Under the pouring spout of a tilting furnace, the gap between the spout's two side plates has to be closed at the front, and the trough's floor supported there.

Requirements, heights from the top of the base plate:
- The side plates are 8 mm mild steel, 324 mm apart.
- The part's front face is flush with the front edge of the base plate.
- The trough's floor rises forward at 17 degrees. Its underside is 119.8 mm high at that front edge.
- Lining and iron in the trough weigh up to 2.5 kN.
- The whole structure tilts through 95 degrees, and is hot and splashed with slag.
- 60 a year.

All that is asked is a short wall between four steel plates, so it is a flat rectangle of S235, cut by laser and welded to the base plate and both side plates.

It is 324 wide, to meet both side plates. I take 8 mm, the thickness of those plates, so the seams join equal sections. Under 2.5 kN the wall sees 2500 / (324 × 8) = 1 MPa; heat and welding matter more than load.

The height is 117.3, less than the 119.8 at the front. The floor slopes, so a square-edged plate touches it at its rear edge, 8 mm back, where the floor is 2.4 lower. The floor rests on that edge, and no bevel has to be cut.

The part in FreeCAD (millimetres):

```python
"""Spout saddle, drawn lying flat: its height runs along y, its foot on the base plate is y = -high / 2, and its front face is z = 0."""

import math
import FreeCAD as App
import Part
from FreeCAD import Vector

CHANNEL_180 = (70, 180, 9)
DECK_Z = 2105
BOX_Y = 745
BOX_Z = DECK_Z - CHANNEL_180[1]
SPOUT_Z = 2000
SPOUT_SLOPE = 17
SPOUT_W = 324
SPOUT_T = 8
SPOUT_BED = 72
CRUCIBLE_R = 325
SPOUT_WAY = Vector(0, math.cos(math.radians(SPOUT_SLOPE)), math.sin(math.radians(SPOUT_SLOPE)))


def spout_z(y, above):
    """Height at y of the plane that lies so far above the runner's floor."""
    return SPOUT_Z + ((y - CRUCIBLE_R) * SPOUT_WAY.z + above) / SPOUT_WAY.y


SADDLE_H = spout_z(BOX_Y - SPOUT_T, -SPOUT_BED - SPOUT_T) - BOX_Z
wide = SPOUT_W
high = SADDLE_H
thick = SPOUT_T

result = Part.makeBox(wide, high, thick, Vector(-wide / 2, -high / 2, 0))
Part.show(result)
```
